Cover the sweeping roller of a floor robot and lead its dust to the bin. Sizes in mm from the robot's centre: x right, y forward, z up from the floor.

- Roller: 38 across its blades, axis y -37, z 19, in a space from x -78 to 75. Its nylon bristles stand 1 to 2 further out where the floor doesn't press them.
- Left bearing block: 12 square on that axis, out to x -80.5. It is put in from below with the roller, 5.2 further left, so out to x -85.7; then both slide right onto the drive. Its stop, fitted afterwards, reaches x -83.
- Right: the drive's round nose, 12.6 across, enters on the axis. The drive hangs by two ST2.9 screws at (73, -38.5) and (73, -30), seat z 49.
- Bin inlet: x ±30, z 23 to 39, at y -66.5.
- Chassis: flat collar at z 19, screw posts at (-70, -10.5), (14, -10.5), (-84, -54), (80.5, -57).
- One blower foot, 2 thick, underside z 46, at (14, -22), between rubber washers 5.5 x 9 x 1.5, held by an ST2.9 x 13 screw with a steel washer 3.2 x 9 x 0.8 under its head.

Suction is 2,700 Pa. Yearly need: 50,000.

The roof is half a cylinder of 20.5 mm radius, 1.5 mm clear of the roller's blades, so dust is carried round close to the wall. The free bristles reach 20 to 21 mm from the axis, so the longest brush the roof by up to 0.5 mm and bend there. A throat 60 mm wide leaves it toward the bin, as wide as the inlet.

Roller space and throat both open downward. The mould's core draws out through them together, and the end walls have 1° of draft. ABS with 2 mm walls is enough: full suction over 153 x 41 mm pulls with only 17 N.

The piece also carries its neighbours, which saves brackets. Two bosses rise to z 49 for the drive, and a half-round seat in the end wall, 12.7 mm across, sets its nose on the roller's axis. A post takes the blower's foot; the screw bears through its steel washer on a spigot, so each rubber washer is squeezed by a sixth, however hard the screw is turned.

A niche at the left end holds the bearing block. Four ears, 2.5 mm thick, screw to the collar.

The model, in OpenSCAD:

```openscad
// Roller housing. The vault over the roller and the throat that leads to the bin

$fn = 96;
eps = 0.01;

WALL = 2.5;
INNER_WALL = 2;
DRAFT = 1;
TALL_DRAFT = 0.55;
// for ST2.9 screws
BOSS = 6.6;
PILOT = 2.3;
CLEAR = 3.2;
COLLAR = 19;
EAR_TOP = COLLAR + WALL;
ROLLER = [-37, 19];  // y, z
THROAT_RIB = 1.5;
TROUGH_X = [-78, 75];
TROUGH_R = 20.5;
THROAT_HALF = 30;
IDLE_END = -86;
CAP_SIZE = 12;
ROLLER_EARS = [[-70, -10.5], [14, -10.5], [-84, -54], [80.5, -57]];
DRIVE_X = 82.5;
DRIVE_NOSE = 12.6;
DRIVE_SCREWS = [[73, -38.5], [73, -30]];
DRIVE_SHELF = 49;
VOLUTE_Z = 46;
FAN_EARS = [[-59, 36], [8, 28], [14, -22]];
FAN_EAR_T = 2;
FAN_WASHER = 1.5;
FAN_SEAT = VOLUTE_Z - FAN_WASHER * 5 / 6;
FAN_CLAMP = VOLUTE_Z + FAN_EAR_T + FAN_WASHER * 5 / 6;
BULKHEAD_Y = -66.5;
INLET = [-THROAT_HALF, THROAT_HALF, 23, 39];

y = ROLLER[0];
z = ROLLER[1];

function lean(height, draft = TALL_DRAFT) = height * tan(draft);

// A block drawn from z0 to z1; it narrows by the draft on the way.
module block(x0, x1, y0, y1, z0, z1, draft) {
    h = abs(z1 - z0);
    translate([(x0 + x1) / 2, (y0 + y1) / 2, z0])
        rotate([z1 < z0 ? 180 : 0, 0, 0])
            polyhedron(
                points = [
                    for (level = [[0, 0], [h, lean(h, draft)]])
                        for (s = [[-1, -1], [1, -1], [1, 1], [-1, 1]])
                            [s[0] * ((x1 - x0) / 2 - level[1]),
                             s[1] * ((y1 - y0) / 2 - level[1]),
                             level[0]]
                ],
                faces = [[0, 1, 2, 3], [4, 5, 1, 0], [7, 6, 5, 4],
                         [5, 6, 2, 1], [6, 7, 3, 2], [7, 4, 0, 3]]
            );
}

// Round posts drawn from z0 to z1; they narrow by the draft on the way.
module posts(d, spots, z0, z1, draft) {
    for (at = spots)
        translate(at)
            rotate_extrude()
                polygon([[0, z0], [d / 2, z0],
                         [d / 2 - lean(abs(z1 - z0), draft), z1], [0, z1]]);
}

// Blind holes for thread-forming screws, with a lead-in at their mouth.
module pilots(spots, mouth, end, d = PILOT) {
    for (at = spots)
        translate(at)
            rotate_extrude()
                polygon([[0, mouth + eps], [d / 2 + 0.3, mouth + eps],
                         [d / 2 + 0.3, mouth], [d / 2, mouth - 0.4],
                         [d / 2 - lean(mouth - end), end], [0, end]]);
}

module roller_ears(d) {
    for (at = ROLLER_EARS)
        hull() {
            translate(at) circle(d / 2);
            translate([at[0] * 0.93, at[1] * 0.8 + y * 0.2]) circle(d / 2 - 0.5);
        }
}

// Half a cylinder over the roller, its ends drafted.
module vault(r, x0, x1, below = 0) {
    intersection() {
        translate([x0 - 1, y, z])
            rotate([0, 90, 0])
                cylinder(h = x1 - x0 + 2, r = r, $fn = 240);
        block(x0, x1, y - r - 1, y + r + 1, z - below, z + r + 1, DRAFT);
    }
}

module throat_room(more = 0, end = BULKHEAD_Y - 1, below = 0) {
    block(-THROAT_HALF - more, THROAT_HALF + more, end, y,
          COLLAR - below, INLET[3] + more, TALL_DRAFT);
}

module idle(more = 0, below = 0) {
    half = CAP_SIZE / 2 + 0.15 + more;
    block(IDLE_END - more, TROUGH_X[0] + 1, y - half, y + half,
          COLLAR - below, z + CAP_SIZE / 2 + 0.1 + more, TALL_DRAFT);
}

module shell() {
    difference() {
        union() {
            vault(TROUGH_R + INNER_WALL, TROUGH_X[0] - INNER_WALL, TROUGH_X[1] + INNER_WALL);
            throat_room(INNER_WALL, BULKHEAD_Y);
            idle(INNER_WALL);
            translate([0, 0, COLLAR])
                linear_extrude(EAR_TOP - COLLAR)
                    roller_ears(BOSS + 1);
            posts(BOSS, DRIVE_SCREWS, DRIVE_SHELF, z + 17, -DRAFT);
            posts(BOSS + 1, [FAN_EARS[2]], FAN_SEAT, z + 9, -TALL_DRAFT);
        }
        vault(TROUGH_R, TROUGH_X[0], TROUGH_X[1], below = eps);
        throat_room(below = eps);
        idle(below = eps);
    }
}

// rib in the throat
module throat_rib() {
    difference() {
        block(THROAT_RIB - 0.7, THROAT_RIB + 0.7, y - TROUGH_R - 2, y - 2,
              INLET[3] + 1, z + 9, TALL_DRAFT);
        vault(TROUGH_R + 0.2, TROUGH_X[0], TROUGH_X[1]);
    }
}

difference() {
    union() {
        shell();
        throat_rib();
        // The screw of the blower bears on a spigot, so that the rubber washers
        // under and over its ear are squeezed by a sixth.
        posts(5.4, [FAN_EARS[2]], FAN_SEAT, FAN_CLAMP, TALL_DRAFT);
    }
    translate([TROUGH_X[1] - 2, y, z])
        rotate([0, 90, 0])
            cylinder(h = DRIVE_X - TROUGH_X[1] + 2, d = DRIVE_NOSE + 0.1);
    for (at = ROLLER_EARS)
        translate([at[0], at[1], COLLAR - eps])
            cylinder(h = EAR_TOP - COLLAR + 2 * eps, d = CLEAR);
    pilots(DRIVE_SCREWS, DRIVE_SHELF, DRIVE_SHELF - 8);
    posts(3.1, [FAN_EARS[2]], FAN_SEAT, FAN_CLAMP + eps, -TALL_DRAFT);
    pilots([FAN_EARS[2]], FAN_SEAT, FAN_SEAT - 8.5);
}
```
